Under the slide of a gantry robot hangs a cage that surrounds the bridge and carries a pouring arm. Six uprights join its floor plate to two top bars. This is the upright for a corner.

Requirements, with heights from the floor plate's upper face:
- The top bar's underside is at 653.5 mm.
- The upright stands between the bridge's guide blocks, which reach 94 mm from the cage's centre, and the cage's outside at 140 mm.
- A sheet cover lies on its outer face, held by M4 screws at 25 and 185 mm, on the upright's centreline.
- In an emergency stop the cage's lower end is pushed sideways with 1.2 kN, shared by all six uprights.
- Foam spatter is likely.
- 96 are needed a year.

Room is tight: 46 mm between guide blocks and outside. A 40 × 40 mm tube set flush with the outside leaves 6 mm to the blocks. S235 welds to floor plate and bar at both ends, so the uprights act as a stiff frame.

Each takes 200 N in an emergency stop. Fixed at both ends, it bends most at the ends: 200 × 327 mm / 5,540 mm³ = 12 N/mm² with a 4 mm wall. Strength is ample.

The wall has a second job. At 4 mm it holds more than five turns of an M4 screw, so the cover screws straight into it, with no nuts inside a closed tube. The two holes are drilled after welding, to match the cover.

The tube is sawn square to 653.5 mm. The length sets the cage's height, so the saw cut matters more than anything else on it.

The part in CadQuery (millimetres):

```python
"""Corner post."""

import cadquery as cq

BEAM_TOP = 2300
X_GUIDE_TOP = 42
Y_GUIDE_TOP = 40
SEAT_STOCK = 0.5
PAD_THICK = 15
BLOCK_SHOULDER = 2.5
X_RAIL_Z = BEAM_TOP + PAD_THICK - SEAT_STOCK
SADDLE_Z = X_RAIL_Z + X_GUIDE_TOP - BLOCK_SHOULDER
SADDLE_THICK = 15
BRIDGE_H = 150
BRIDGE_Z = SADDLE_Z + SADDLE_THICK
BRIDGE_TOP = BRIDGE_Z + BRIDGE_H
Y_RAIL_Z = BRIDGE_TOP + PAD_THICK - SEAT_STOCK
SLIDE_Z = Y_RAIL_Z + Y_GUIDE_TOP
CAGE_Z, CAGE_FLOOR = 1890, 10
TOP_BAR_THICK = 20

w, h, wall, r = 40, 40, 4, 8
length = SLIDE_Z - TOP_BAR_THICK - CAGE_Z - CAGE_FLOOR

SKIRT_LENGTH = 210
SKIRT_SCREWS = (-80, 80)
SCREW_D = 4
CORNER_POST_HOLES = [(0, SKIRT_LENGTH / 2 + s) for s in SKIRT_SCREWS]

bore = (
    cq.Workplane("XY")
    .rect(w - 2 * wall, h - 2 * wall)
    .extrude(length)
    .edges("|Z")
    .fillet(r - wall)
)

tapped = (
    cq.Workplane("YZ", origin=(w / 2, 0, 0))
    .pushPoints(CORNER_POST_HOLES)
    .circle(SCREW_D / 2)
    .extrude(-wall)
)

result = (
    cq.Workplane("XY")
    .rect(w, h)
    .extrude(length)
    .edges("|Z")
    .fillet(r)
    .cut(bore)
    .cut(tapped)
)
```
